This hollow shaft carries the moving side of a camera mount's pan or tilt axis. Positions are from the front face of its motor's housing, inward. The front bearing, 20 × 27 × 4 mm, lies at 1 to 5 mm and the rear one, 17 × 26 × 5 mm, at 23 to 28 mm. The motor's rotor, with a 24 mm bore, lies between 7.5 and 22.5 mm. A ring magnet of 16 × 10 × 2 mm sits behind the rear bearing for the angle sensor. In front, the moving link has a round recess of 20 mm, 1 mm deep, and four M3 screws on a 14 mm circle; its face must stay 1 mm clear of the housing. An 8 mm slip ring or a bundle of leads passes through the middle. Loads are 1 N m of torque, 70 N pulling forward and 5 N m of bending. The yearly number is 600.

Strength is no issue: 5 N m on a 20 mm shaft with an 8 mm bore gives about 7 MPa. Fits and room for the leads set the sizes. The four M3 threads do need good metal, since only 1.5 mm remains between each hole and the bore or the outside. Hence 7075-T6, turned from bar, rear end first.

The diameters step so that each piece finds its place. A shoulder at 5 mm rests on the front bearing and takes the forward pull. A flange at 7.5 mm stops the rotor, which slides on from behind over a 23.96 mm seat. The rear journal of 17 mm has its own shoulder at 23 mm. Behind it a spigot of 9.96 mm centres the magnet.

The nose stands 2 mm out of the housing. With 1 mm of it in the link's recess, the link runs 1 mm clear.

The part in CadQuery (millimetres):

```python
"""Drive shaft."""

import cadquery as cq

DRIVE_BEARING = (20, 27, 4)
REAR_BEARING = (17, 26, 5)
DRIVE_BEARINGS_Z, DRIVE_BORE, DRIVE_NOSE, SHAFT_SCREW_R = (1, 23), 8, 2, 7
REAR_END = DRIVE_BEARINGS_Z[1] + REAR_BEARING[2]
TORQUER_BORE = 24
TORQUER_Z = 8
ENCODER_MAGNET = (10, 16, 2)


def shaft_nose(bearing=DRIVE_BEARING, ahead=0):
    """The end of a shaft that a link is screwed to, as far as the bearing's shoulder: (radius, z)."""
    r, end, shoulder = bearing[0] / 2, -DRIVE_NOSE - ahead, DRIVE_BEARINGS_Z[0] - ahead + bearing[2]
    return [(DRIVE_BORE / 2, end), (r - 0.3, end), (r, end + 0.3), (r, shoulder), (r + 1, shoulder)]


bearing = DRIVE_BEARING
ahead = 0

r, seat, low, rear, journal = bearing[0] / 2, TORQUER_BORE / 2 - 0.02, TORQUER_Z - 0.5, DRIVE_BEARINGS_Z[1], REAR_BEARING[0] / 2
spigot, end = ENCODER_MAGNET[0] / 2 - 0.02, REAR_END + ENCODER_MAGNET[2]
shaft = (
    cq.Workplane("XZ")
    .polyline([
        *shaft_nose(bearing, ahead), (r + 1, low - 1), (seat + 1, low - 1), (seat + 1, low), (seat, low), (seat, rear - 1.3), (seat - 0.3, rear - 1),
        (journal + 1.4, rear - 1), (journal + 1.4, rear), (journal, rear), (journal, REAR_END - 0.3), (journal - 0.3, REAR_END), (spigot, REAR_END),
        (spigot, end), (DRIVE_BORE / 2, end),
    ])
    .close()
    .revolve(360, (0, 0, 0), (0, 1, 0))
)
screw_holes = (
    cq.Workplane("XY", origin=(0, 0, -DRIVE_NOSE - ahead))
    .polarArray(SHAFT_SCREW_R, 45, 360, 4)
    .circle(3 / 2)
    .extrude(9)
)

result = shaft.cut(screw_holes)
```
